Rear cover of a spring-loaded ultrasonic probe's holder. Datum: the probe's axis, z toward the wall.

- Holder: its back face is at z −7, with a bore of 22.5 mm and 1.7 mm pilot holes at radius 13.5, at 55° and 235° from x.
- Probe sleeve: its 22 mm collar ends at z −1, and must be stopped after sliding back 5.5 mm.
- Pressing spring: 10 mm outside, 8.8 mm inside, from z −7 to its seat in the sleeve at z 5. It gives up to 6.1 N and must not rub on the probe's 5 mm plug.
- Centring spring: hooks on at the axis, about z −12, and pulls backward with 2.5 N.
- A pair of 1.1 mm leads runs back from the plug through the cover, at x −2. So does a hose at y 8, from a nipple on the collar whose 4.5 mm hexagon reaches from z −1 to z −3.5. Both slide with the probe.
- A jammed arm can press the stop with 17 N.
- 25 a year.

Five small jobs meet on one cover, so I print it in PA12 as a single piece.

The base is a 2 mm disc, 25 mm across, with two ears for the screws. On it stands a 0.5 mm step, 22 mm across, that enters the holder's bore. Its face at z −6.5 stops the collar after exactly 5.5 mm. The step's 10.6 mm opening centres the pressing spring.

A tube, 8 mm outside and 6 mm inside, stands inside that spring and keeps it off the plug. It ends at z −1, 0.5 mm short of the sleeve's seat at full travel.

Behind, a 1.6 mm thick eye with a 2.2 mm hole takes the centring spring's hook on the axis, so its pull doesn't tip the head when it is square.

Two slots run out to the edge, 2.2 mm wide for the leads and 5.7 mm for the nipple. Both can thus slide with the probe as long as it doesn't turn, and the cover comes off without unplugging them.

But the sleeve is round, and at rest the brief's hexagon, 2.5 mm long, ends 3 mm short of the cover. Once the sleeve has turned by about 2°, such a hexagon lands beside its slot and ends the travel after 3 mm instead of 5.5. The cover can't reach forward to it, as the collar needs that room. So I ask the sleeve's designer for a nipple with a hexagon 7 mm long, from z −1 to z −8, which stands 1.5 mm deep in the slot from the start and keeps the sleeve in line. It measures 5.2 mm over its corners, so the slot leaves it 0.25 mm a side however it is screwed home. At full travel it reaches z −13.5, and passes the eye with almost 3 mm to spare. The nipple must change before the cover is made: with the brief's own, the travel can still end at 3 mm.

The part in FreeCAD (millimetres):

```python
"""Holder back. Seats the plunge spring, ends the probe's travel, and has the eye for the centring spring."""

import math
import FreeCAD as App
import Part
from FreeCAD import Vector

SMALL_CLEAR = 2.4
HOLDER_R = 17.5
HOLDER_Z = (-7, 13.5)
PROBE_PLUG = (5, 6)  # the twin coaxial plug on its back
PLUNGE = 5.5  # the ring on the holder's face meets the wall after 2; the rest is for weld beads and small pipes
PROBE_COLLAR_D, PROBE_COLLAR_Z, PROBE_SEAT_Z = 22, (-1, 6), 5
HOSE_SEAT_Y = 8
NIPPLE_SLOT_W = 5.7  # in the holder's back; needs a nipple whose hexagon is 7 long, not the brief's 2.5: 5.2 over its corners, it then always stands in the slot and keeps the sleeve from turning
BACK_T, BACK_BOLT_R, BACK_BOLT_ANGLE = 2, 13.5, 55  # a driver reaches both screws past the fork that carries the holder
EYE_Z, PROBE_LEAD_X = -12, -2
PLUNGE_SPRING = {"wire": 0.6, "outer": 10, "active_coils": 5, "free_length": 29, "fitted_length": PROBE_SEAT_Z - HOLDER_Z[0], "ends": "closed"}  # 4.6 N, and 5.2 as the ring seats
SIDES = (1, -1)


def polar(length, angle):
    return length * math.cos(math.radians(angle)), length * math.sin(math.radians(angle))


def slot(start, end, width, height):
    along = (end - start).normalize() * (width / 2)
    across = Vector(-along.y, along.x, 0)
    outline = Part.Wire([
        Part.LineSegment(start + across, end + across).toShape(),
        Part.Arc(end + across, end + along, end - across).toShape(),
        Part.LineSegment(end - across, start - across).toShape(),
        Part.Arc(start - across, start - along, start + across).toShape(),
    ])
    return Part.Face(outline).extrude(Vector(0, 0, height))


def ring(outer_r, inner_r, height):
    base = Vector(0, 0, HOLDER_Z[0])
    return Part.makeCylinder(outer_r, height, base).cut(Part.makeCylinder(inner_r, height, base))


BACK_BOLTS = [Vector(*polar(s * BACK_BOLT_R, BACK_BOLT_ANGLE), HOLDER_Z[0] - BACK_T) for s in SIDES]

plate = Part.makeCylinder(PROBE_COLLAR_D / 2 + 1.5, BACK_T, Vector(0, 0, HOLDER_Z[0] - BACK_T))
plate = plate.fuse(slot(BACK_BOLTS[1], BACK_BOLTS[0], 5, BACK_T)).removeSplitter()
for bolt in BACK_BOLTS:
    plate = plate.cut(Part.makeCylinder(SMALL_CLEAR / 2, BACK_T, bolt))

collar_stop = ring(PROBE_COLLAR_D / 2, PLUNGE_SPRING["outer"] / 2 + 0.3, PROBE_COLLAR_Z[0] - PLUNGE - HOLDER_Z[0])

eye_sides = Part.makePolygon([
    Vector(-0.8, 2.5, EYE_Z),
    Vector(-0.8, 2.5, HOLDER_Z[0] - BACK_T),
    Vector(-0.8, -2.5, HOLDER_Z[0] - BACK_T),
    Vector(-0.8, -2.5, EYE_Z),
])
eye_round = Part.Arc(Vector(-0.8, -2.5, EYE_Z), Vector(-0.8, 0, EYE_Z - 2.5), Vector(-0.8, 2.5, EYE_Z)).toShape()
eye = Part.Face(Part.Wire(eye_sides.Edges + [eye_round])).extrude(Vector(1.6, 0, 0))
eye = eye.cut(Part.makeCylinder(1.1, 3.6, Vector(-1.8, 0, EYE_Z), Vector(1, 0, 0)))

# guides the spring, and keeps it off the probe's plug
guide = ring(PLUNGE_SPRING["outer"] / 2 - 1, PROBE_PLUG[0] / 2 + 0.5, PROBE_SEAT_Z - PLUNGE - HOLDER_Z[0] - 0.5)

back = plate.multiFuse([collar_stop, eye, guide]).removeSplitter()

# lead and hose run back through here and slide with the probe; they are laid in from the edge
lead_slot = slot(Vector(PROBE_LEAD_X, -HOLDER_R, EYE_Z), Vector(PROBE_LEAD_X, 0, EYE_Z), 2.2, -EYE_Z)
hose_slot = slot(Vector(0, HOSE_SEAT_Y, EYE_Z), Vector(0, HOSE_SEAT_Y + HOLDER_R, EYE_Z), NIPPLE_SLOT_W, -EYE_Z)
back = back.cut(lead_slot).cut(hose_slot).removeSplitter()

result = back
Part.show(result)
```
